One side's landing leg for a 102 kg spraying drone, two per craft and 600 a year. It joins two sockets under the frame to two rubber feet.

Datum: the ground under the craft's middle; x outward, y rearward, z up, in mm.

- Sockets: bored 25.3 mm, 52 mm deep, with an M5 cross bolt 42 mm down the leg from its start, running sideways (along x, but square to the leg). Leg axes start at (176, -292, 528), running down and forward at 40° to the vertical, and at (179, 267, 385), running down and rearward at 16°. The leg may begin 10 mm below these points.
- Feet: 92 mm long, centred at (234, -347, 26) and (220, 252, 26), on straight level runs.
- Cross braces clamp the legs at (197, -386, 366) and (193, 306, 248).

At rest a rear foot carries about 310 N and a front one about 190 N. Landings at 1 m/s with a full tank must leave no bend. Mud, fertiliser, daily washing.

All these points lie in one leaning plane, so a single tube with flat bends does the job without welds. The sockets fix its diameter at 25 mm; I choose a 5 mm wall.

The rear foot's bend reaches about 100 mm behind the foot's middle. At rest it sees at most 310 × 100 / 1,335 mm³ = 23 MPa. 6061-T6 yields near 276 MPa, about twelve times that. A 1 m/s landing is harder: a rear mount of the tank is reckoned to carry 150 kg then, against 17 kg at rest, or 8.8 times as much. With the same factor here, a 2 mm wall, at 770 mm³, would see 310 × 8.8 × 100 / 770 = 354 MPa, 28% over yield. The 5 mm wall sees 204 MPa, or 269 MPa if the stiffer leg stops the craft more sharply in full measure. It also makes each leg 0.8 kg heavier, at 1.5 kg, which puts about 4 N more on each foot and brings the 269 to 272 MPa. The margin is thin, so a drop test must still confirm it.

Every bend has a 50 mm radius, twice the diameter, so one tool makes all seven. That is tight for hardened 6061, so the tube is bent in the softer T4 temper, aged to T6 and then painted. The bends end just short of the feet, which sit on straight tube. Between the feet the tube rises 150 mm in a hump.

The bolt holes lie 32 mm from the ends. They are square to the leaning plane, 3.1° round the leg from the bolts: one way on the craft's left, the other way on its right. Holes in line with the bolts would make two different legs, so I keep them square and make them wide, and one leg fits both sides. The 3.1° takes 12.5 × tan 3.1° = 0.7 mm of the play at the tube's surface. At 6.6 mm for an M5 bolt, the holes would have 0.8 mm of play all round, which leaves only 0.1 mm for scatter in the bending. At 8.4 mm they have 1.7 mm, which leaves 1.0 mm. The legs splay, so the sockets themselves keep the tube from sliding by that play.

The part in FreeCAD (millimetres):

```python
"""Skid, drawn in its own plane, x = 0. Its origin is the brief's point (176, -7, 467); y runs rearward and 12 degrees down, z up the leaning plane, square to y."""

import FreeCAD as App
import Part
from FreeCAD import Vector
from math import cos, radians, sin, tan

FRAME_Z, BEAM_PITCH = 499, 12
BEAM_H = 65
SKID_D, SKID_WALL, SKID_BEND_R, SKID_LEAN = 25, 5, 50, 6.6  # the wall bears a landing at 1 m/s
LEG_TOPS, LEG_RAKE = ((-292, 528), (267, 385)), 28  # where the leg axes start; the rake is to the normal of the frame's side beams, which slope by BEAM_PITCH
KNEE_Z, HUMP_Z, HUMP_Y, HUMP_RUN = 433, 176, (-197, 100), 71
PAD_D = 52
SOCKET_FLANGE = (62, 34, 10)
SOCKET_BOLT = 42
CLEAR = {3: 3.4, 4: 4.5, 5: 5.5, 6: 6.6, 8: 8.4}
X = Vector(1, 0, 0)

FRAME = App.Placement(Vector(0, 0, FRAME_Z), App.Rotation(X, -BEAM_PITCH))


def on_skid(y, z):
    """The point of the skid's plane that lies at this station and height."""
    at = FRAME.inverse().multVec(Vector(0, y, z))
    return Vector(0, at.y, (at.z + BEAM_H / 2) / cos(radians(SKID_LEAN)))


def skid_corners():
    (front, front_z), (rear, rear_z), low = *LEG_TOPS, PAD_D / 2
    knee = front - (front_z - KNEE_Z) * tan(radians(LEG_RAKE + BEAM_PITCH))
    return [(front, front_z), (knee, KNEE_Z), (knee - (KNEE_Z - low) * tan(radians(BEAM_PITCH)), low), (HUMP_Y[0] - HUMP_RUN, low), (HUMP_Y[0], HUMP_Z), (HUMP_Y[1], HUMP_Z),
            (HUMP_Y[1] + HUMP_RUN, low), (rear + (rear_z - low) * tan(radians(LEG_RAKE - BEAM_PITCH)), low), (rear, rear_z)]


def toward(start, end):
    """The unit vector from one point to another."""
    return (end - start).normalize()


def skid_points():
    """The corners of the centre line in the skid's own plane, x = 0."""
    spots = [on_skid(*c) for c in skid_corners()]
    for end, near in ((0, 1), (-1, -2)):
        spots[end] = spots[end] + toward(spots[end], spots[near]) * SOCKET_FLANGE[2]
    return spots


def bent_line(spots, radius):
    """The wire through the corners, with each inner corner rounded."""
    edges, last = [], spots[0]
    for before, corner, after in zip(spots, spots[1:], spots[2:]):
        back, ahead = toward(corner, before), toward(corner, after)
        half = back.getAngle(ahead) / 2
        start = corner + back * (radius / tan(half))
        middle = corner + (back + ahead).normalize() * (radius / sin(half) - radius)
        end = corner + ahead * (radius / tan(half))
        edges.append(Part.LineSegment(last, start).toShape())
        edges.append(Part.Arc(start, middle, end).toShape())
        last = end
    edges.append(Part.LineSegment(last, spots[-1]).toShape())
    return Part.Wire(edges)


SKID_HOLE_AT = SOCKET_BOLT - SOCKET_FLANGE[2]


def make_skid():
    spots = skid_points()
    line = bent_line(spots, SKID_BEND_R)
    outer, inner = [
        line.makePipeShell([Part.Wire([Part.makeCircle(r, spots[0], toward(spots[0], spots[1]))])], True, False)
        for r in (SKID_D / 2, SKID_D / 2 - SKID_WALL)
    ]
    part = outer.cut(inner)
    for end, near in ((0, 1), (-1, -2)):  # wide for M5: the bolts lie 3.1 degrees off square, in opposite senses on the craft's two sides
        at = spots[end] + toward(spots[end], spots[near]) * SKID_HOLE_AT + X * SKID_D
        part = part.cut(Part.makeCylinder(CLEAR[8] / 2, 2 * SKID_D, at, X * -1))
    return part


result = make_skid()
Part.show(result)
```
